In the head of a crimping tool, two of the four jaws swivel on pins of this kind.

- The pin stands between two plates, each 2.5 mm thick and 6.3 mm apart, in 4 mm holes. Other parts hold the plates together.
- The jaw is 6.15 mm thick with a 4.5 mm honed bore, and turns 24.5° at every crimp.
- The pin carries up to 5.5 kN across its axis, shared by both plates.
- It drops into the lower plate by hand, the upper plate is laid over it, and it can't come out afterwards.
- The joint is greased; damp hands touch the outside.
- Needed: 100,000 a year.

Since the plates are already held together, shoulders alone can keep this pin in. A 4.45 mm journal, 6.3 mm long, sits between the plates, and 3.95 mm ends slip into their holes. No press fit or riveting is needed, so the pin can be fully hardened.

Two end sections of 12.3 mm² share the load: 5,500 / 24.5 = 225 MPa in shear. 42CrMo4 at 48 HRC carries that easily, and the hardness is there for wear in the jaw's bore. The pin is cold headed, hardened, ground on the journal and blackened. The journal has 0.05 mm of play in the jaw, because any more would show up in the crimp. The ends are rounded by 0.6 mm to find their holes and stop 0.25 mm below the plates' outer faces.

The part in CadQuery (millimetres):

```python
"""Jaw pin."""

import cadquery as cq

CHEEK_T = 2.5
RUNNING_T = 6
STRIP_PLAY = 0.3
PIN_PLAY = 0.05
GAP = RUNNING_T + STRIP_PLAY
STACK = GAP + 2 * CHEEK_T
JAW_BORE, JAW_PIN_STUD, JAW_PIN_SUNK = 4.5, 4, 0.25
END_R = 0.6

stud = (
    cq.Workplane("XY")
    .circle((JAW_PIN_STUD - PIN_PLAY) / 2)
    .extrude(STACK / 2 - JAW_PIN_SUNK, both=True)
    .edges("%CIRCLE and (<Z or >Z)")
    .fillet(END_R)
)

shoulder = (
    cq.Workplane("XY")
    .circle((JAW_BORE - PIN_PLAY) / 2)
    .extrude(GAP / 2, both=True)
)

result = stud.union(shoulder)
```
